Under each motor pod hangs a spray nozzle. This part holds it and brings it liquid at 3 bar. Heights are from the arm's axis, x outward along the arm.

It fixes to a flat plastic cover at z = -18, with two 2.9 mm tapping screws at y = ±13. The cover has a small moulding scar, slightly proud, at its centre. Below, a bought nozzle holder screws in with an M10 x 1 thread, 7 mm long, and seals on its end face; that face should be 80 to 95 mm down. The 6 mm hose arrives from the hub side at about z = -30, x = -105. Its M5 push-in fitting is 14 mm thick, ends about 60 mm from the nozzle's axis and seals on a flat, with a narrower shoulder, 8 mm across, behind a thread 4 mm long. Fins on the pod reach down to z = -23 around x = -52.

Expect knocks from crops and constant chemicals. 2400 a year.

Small threads, a slender shape and regular knocks suit metal better than plastic. It is round apart from one port, so I turn it from 6061-T6 bar and anodise it.

A 40 mm flange, 3 mm thick, spreads side knocks over the plastic cover, and a bevel runs from it into the 16 mm stem. A shallow blind hole in the flange's centre takes the moulding scar, so that the flange lies flat. The stem ends at z = -86 with the M10 x 1 thread, 9 mm deep, and a 4.5 mm bore leads up to the port.

The port is at z = -42 and tilts up 10° toward the hub. The fitting's far end then lies at about z = -32, nearly in line with the hose, and its body still passes under the fins. A 10 mm spot face gives its gasket a flat on the round stem.

The model, in CadQuery:

```python
"""Nozzle stem."""

from math import cos, radians, sin
import cadquery as cq

COVER_FLOOR = -18
STEM_D, STEM_END, STEM_FLANGE, STEM_SCREWS = 16, -86, (40, 3), [(0, -13), (0, 13)]
PORT_Z = -42
PORT_TILT = 10
PORT_SEAT = 6.8

PORT_WAY = cq.Vector(-cos(radians(PORT_TILT)), 0, sin(radians(PORT_TILT)))
STEM_OUTSIDE = [(STEM_D / 2 - 0.5, STEM_END), (STEM_D / 2, STEM_END + 0.5), (STEM_D / 2, COVER_FLOOR - STEM_FLANGE[1] - 2), (STEM_D / 2 + 2, COVER_FLOOR - STEM_FLANGE[1]),
                (STEM_FLANGE[0] / 2, COVER_FLOOR - STEM_FLANGE[1]), (STEM_FLANGE[0] / 2, COVER_FLOOR)]
PORT_FACE = cq.Vector(0, 0, PORT_Z) + PORT_WAY * PORT_SEAT

stem = (
    cq.Workplane("XZ")
    .polyline([(0, STEM_END), *STEM_OUTSIDE, (0, COVER_FLOOR)])
    .close()
    .revolve(360, (0, 0), (0, 1))
)

# bore, with an M10 x 1 thread at its mouth
end = cq.Workplane("XY", origin=(0, 0, STEM_END))
stem = (
    stem.cut(end.circle(4.5 / 2).extrude(PORT_Z + 4 - STEM_END))
    .cut(end.circle(9 / 2).extrude(12))
    .cut(end.circle(10 / 2).extrude(9))
)

top = cq.Workplane("XY", origin=(0, 0, COVER_FLOOR))
stem = stem.cut(top.pushPoints(STEM_SCREWS).circle(3.2 / 2).extrude(-4.5))
stem = stem.cut(top.circle(3.2 / 2).extrude(-2))  # takes the scar of the cover's sprue, so that the flange lies flat

# tilted port: flat seat, and an M5 thread into the bore
port = cq.Workplane(cq.Plane(origin=PORT_FACE, xDir=(0, 1, 0), normal=PORT_WAY))
stem = (
    stem.cut(port.circle(10 / 2).extrude(4))
    .cut(port.circle(4.2 / 2).extrude(-9))
    .cut(port.circle(5 / 2).extrude(-7.6))
)

result = stem
```
